The solution tanks of our disinfection robot are moulded from HDPE with a 3.5 mm wall and a flat top 104 mm wide. Each has a 50 mm hole there and needs a filler neck that can't leak or come loose.

Datum is the tank's top face. The screw cap has a 56 × 2 mm thread and a skirt that reaches 24 mm below its sealing face. Its flat seal is 56 mm outside and 44 inside, and is squeezed to 1.6 mm. People fill the tank from a can, so leave an opening of at least 40 mm. They will tighten the cap hard, say 8 N m. The contents are water-based disinfectants. Two per robot, 200 a year.

HDPE can't be glued reliably, but it welds to itself. So the neck is HDPE too, and is spun into the tank. A 49.8 mm spigot, 3 mm deep, centres it in the hole, and a 64 mm flange gives the weld its area. Tightening with 8 N m puts 8 / 0.0285 = 280 N on about 1,250 mm², far below 1 MPa.

The cap's skirt ends 22.4 mm below the neck's top. At a height of 28 mm it stops 2.6 mm above the 3 mm flange, so the cap always closes on its seal and never on the flange. A 4 mm relief under the thread lets the tool run out.

The bore is 43.8 mm. It is wide enough for a can's spout and leaves a flat ring under the seal. A 1.5 mm chamfer starts the cap.

At 200 a year I turn it from rod; a moulded thread would need a costly tool.

The part in CadQuery (millimetres):

```python
"""Tank neck."""

import cadquery as cq

TANK_NECK = (56, 2, 28)


def neck_hole(neck):
    return neck[0] - 6


size = TANK_NECK

r, pitch, height, pilot = size[0] / 2, size[1], size[2], neck_hole(size) / 2 - 0.1

result = (
    cq.Workplane("XZ")
    .polyline([
        (pilot - 3, -3), (pilot - 0.5, -3), (pilot, -3 + 0.5), (pilot, 0),
        (r + 4, 0), (r + 4, 3), (r - 1.5, 3), (r - 1.5, 3 + 2 * pitch), (r, 3 + 2 * pitch),
        (r, height - 1.5), (r - 1.5, height), (pilot - 3, height),
    ])
    .close()
    .revolve(360, (0, 0, 0), (0, 1, 0))
)
```
